A rover's lithium pack has soft cells and stands above a row of screw heads. This part keeps the two apart and stops the pack from sliding lengthwise. Datum: the pack's middle, x forward.

- Pack: 70 mm long, 22 mm wide, 32 mm high, 125 g. The edges of its ends are rounded, by 1.5 mm in front and 2 mm at the rear.
- Below: two foam pads, each 8 mm long, 22 mm wide and 3 mm high, centred at x -27 and x 31. They are glued to the rover's base and to this part. The screw heads between them are 2.45 mm high.
- The pack is lifted by 6 mm at most and then drawn out to the rear, without tools.
- Its leads leave the front end from 14 mm above its underside.
- A strap round the pack holds it down and sideways.
- Bumps of 5 g, which is 6 N along x.
- It must not conduct or have sharp edges.
- One per rover, 8 a year.

A tray with two end stops is enough, since the strap takes the other directions and the glued pads pass the push on to the base. Clear PET, 1 mm thick, insulates, is tough and bends hot without cracking, so I laser-cut a strip and turn both ends up over a form.

The strip is 22 mm wide, like pack and pads, and 76 mm long over its lips. The bends have 1.5 mm inside radius. With 0.5 mm of play beyond that, a pack in the middle stays clear of the curves. When pushed, it slides 2 mm to the lip, and its rounded edges fit into the bend and do not ride up.

The lips differ. The rear one is 5 mm high, so it stands 4 mm above the tray's floor, and a lift of 6 mm clears it. The front one is 12 mm high, 11 mm above the floor, and ends below the leads. It takes the forward push of a 5 g bump: 6 N at its top edge, 11.5 mm above the middle of the floor's thickness, over a section of 3.7 mm³ makes about 19 MPa at the foot of the bend, which PET bears.

The soft cells pass over the rear lip, and a strip left as the laser cuts it would miss the need for no sharp edges: its cut edges and the four corners of the lips would be square. So the corners have a radius of 2 mm in the cutting file, and all cut edges are scraped round by about 0.2 mm before bending.

The model, in FreeCAD:

```python
"""Battery guard. Lies on the pads, between the screw heads and the soft cells; its ends are turned up as stops for the pack. x = 0 is the pack's middle, z = 0 the tray's underside, 17 mm below the pack's middle"""

import math

import FreeCAD as App
import Part
from FreeCAD import Vector

BATTERY_L = 70
BATTERY_W = 22
GUARD_T, GUARD_R, GUARD_PLAY, GUARD_LIPS = 1, 1.5, 0.5, (5, 12)  # heights of the rear and the front lip
GUARD_CORNER, GUARD_EDGE = 2, 0.2  # radii of the lips' corners and of all cut edges

inside = BATTERY_L + 2 * (GUARD_PLAY + GUARD_R)
(rear, front), half = GUARD_LIPS, inside / 2
bend_x, bend_z = half - GUARD_R, GUARD_T + GUARD_R  # centre of the bends
y = -BATTERY_W / 2


def line(*points):
    return Part.makePolygon([Vector(x, y, z) for x, z in points]).Edges


def bend(side, radius):
    d = radius * math.sqrt(0.5)
    return [Part.Arc(
        Vector(side * bend_x, y, bend_z - radius),
        Vector(side * (bend_x + d), y, bend_z - d),
        Vector(side * (bend_x + radius), y, bend_z),
    ).toShape()]


section = Part.Wire(
    line((-bend_x, 0), (bend_x, 0))
    + bend(1, GUARD_R + GUARD_T)
    + line((half + GUARD_T, bend_z), (half + GUARD_T, front), (half, front), (half, bend_z))
    + bend(1, GUARD_R)
    + line((bend_x, GUARD_T), (-bend_x, GUARD_T))
    + bend(-1, GUARD_R)
    + line((-half, bend_z), (-half, rear), (-half - GUARD_T, rear), (-half - GUARD_T, bend_z))
    + bend(-1, GUARD_R + GUARD_T)
)
guard = Part.Face(section).extrude(Vector(0, BATTERY_W, 0))

# the lips' corners are the only edges as short as the strip is thick
corners = [e for e in guard.Edges if abs(e.Length - GUARD_T) < 1e-6]
guard = guard.makeFillet(GUARD_CORNER, corners)

top = [e for e in guard.Edges if abs(e.CenterOfMass.z - front) < 1e-6 and e.Length > 2 * GUARD_T]
guard = guard.makeFillet(GUARD_EDGE, top)  # runs on from the front lip round the whole strip

result = guard
Part.show(result)
```
